Design the head that closes the rod end of an oil cylinder and guides its rod. The cylinder balances a robot's arm and holds 180 to 250 bar all the time, also when the robot is off.

Your datum is the front face of the cylinder's manifold. Behind it is a bore of 92 mm, into which oil ways open from 27 mm on. The face has eight M10 threads, 22 mm deep, on a 110 mm circle. The rod is 40 mm thick, chromed, and slides 252 mm. It swings with the cylinder, so side forces are small.

In stock are a rod seal for a groove of 51 × 4.2 mm, a guide ring for one of 43 × 9.7 mm, and O-rings of 3 mm cord. A rubber bellows with a 65 mm cuff has to be fastened in front and keeps dirt off the rod. The yearly need is 400.

The oil pushes on the ring between the 92 mm bore and the rod: 5391 mm² × 25 MPa = 135 kN. Each of the eight screws takes 17 kN, or 290 MPa in an M10. That suits high-tensile screws. The flange under them is 18 mm thick and 128 mm across.

A spigot of 91.95 mm reaches 24 mm into the bore. It carries the O-ring outside and the guide ring inside. The rod seal sits further out, within the flange, so the guide runs in oil. The rest of the bore is 40.3 mm and never touches the rod.

The O-ring's groove is 5.4 mm wide: 4 mm for the O-ring and 1.4 mm for a PTFE back-up ring on the flange's side. An O-ring alone is good for 50 to 100 bar; at 250 bar the oil would press the rubber into the gap between spigot and bore, until it tears and leaks. The back-up ring isn't in stock and has to be bought, 87 × 92 × 1.4 mm and slit, so that it goes over the spigot.

In front, a nose of 66 mm stretches the bellows' cuff, which a band then holds. With the rod covered there is no wiper.

All the steps are round, so the gland is turned from C45, drilled on the mill and painted.

CAD program (FreeCAD, mm):

```python
"""Gland."""

import math

import FreeCAD as App
import Part
from FreeCAD import Vector

Z = Vector(0, 0, 1)
SLIP = 0.05
LEAD = 0.8
SEAL_GROOVE = 4
SEAL_DEPTH = 2.5
BACK_UP = 1.4  # a PTFE ring that keeps the O-ring out of the gap at 250 bar
CLEAR = {3: 3.4, 4: 4.5, 5: 5.5, 6: 6.6, 8: 9, 10: 11, 12: 13.5, 16: 17.5, 20: 22, 24: 26}


def around(count, start=0):
    return tuple(start + 360 * k / count for k in range(count))


def spots(pcd, angles, height=0):
    return [Vector(*polar(pcd / 2, a), height) for a in angles]


def polar(r, angle):
    return r * math.cos(math.radians(angle)), r * math.sin(math.radians(angle))


ROD_D = 40
GLAND_D, GLAND_BORE, GLAND_FLANGE, GLAND_SPIGOT, GLAND_NOSE = 128, 92, 18, 24, 18
GLAND_BOLTS = (10, 110, around(8, 22.5))  # m, pcd, angles


def turned(profile):
    """A profile (radius, height) revolved about the z axis."""
    points = [Vector(r, 0, z) for r, z in profile]
    return Part.Face(Part.makePolygon(points + points[:1])).revolve(Vector(0, 0, 0), Z, 360)


def disc(d, low, high, bore=0):
    solid = Part.makeCylinder(d / 2, high - low, Vector(0, 0, low))
    if bore:
        solid = solid.cut(Part.makeCylinder(bore / 2, high - low, Vector(0, 0, low)))
    return solid


def shoulders(*run, way=1):
    """A profile from z, diameter, z, diameter ... z, with a lead-in on each edge; way is -1 in a bore."""
    levels, radii, points = run[::2], [d / 2 for d in run[1::2]], []
    for k, r in enumerate(radii):
        opens = lambda j: not 0 <= j < len(radii) or way * (r - radii[j]) > LEAD + 0.1
        points += [(r - way * LEAD, levels[k]), (r, levels[k] + LEAD)] if opens(k - 1) else [(r, levels[k])]
        points += [(r, levels[k + 1] - LEAD), (r - way * LEAD, levels[k + 1])] if opens(k + 1) else [(r, levels[k + 1])]
    return points


def bore(*run):
    return shoulders(*run, way=-1)


def seal_groove(d, z, back_up=0):
    """For an O-ring, from z upward, and a back-up ring above it, in a shaft of diameter d."""
    return d - 2 * SEAL_DEPTH, z, z + SEAL_GROOVE + back_up


SLIDE_SEAL, GUIDE_RING = (5.5, 4.2), (1.5, 9.7)  # depth and width of their grooves
outside = shoulders(-GLAND_SPIGOT, GLAND_BORE - SLIP, 0, GLAND_D, GLAND_FLANGE, 66, GLAND_FLANGE + GLAND_NOSE)
inside = bore(-GLAND_SPIGOT, ROD_D + 0.3, GLAND_FLANGE + GLAND_NOSE)
blank = turned(outside + inside[::-1])

# Screw holes
m, pcd, angles = GLAND_BOLTS
cuts = [Part.makeCylinder(CLEAR[m] / 2, GLAND_FLANGE + 2, point) for point in spots(pcd, angles, -1)]

GLAND_GROOVE = seal_groove(GLAND_BORE, -16, BACK_UP)
GLAND_GROOVES = [(ROD_D + 2 * deep, z, z + wide) for (deep, wide), z in ((SLIDE_SEAL, 12), (GUIDE_RING, -14))]
d, low, high = GLAND_GROOVE
cuts.append(disc(300, low, high, bore=d))
cuts += [disc(*groove) for groove in GLAND_GROOVES]

result = blank.cut(cuts)
Part.show(result)
```
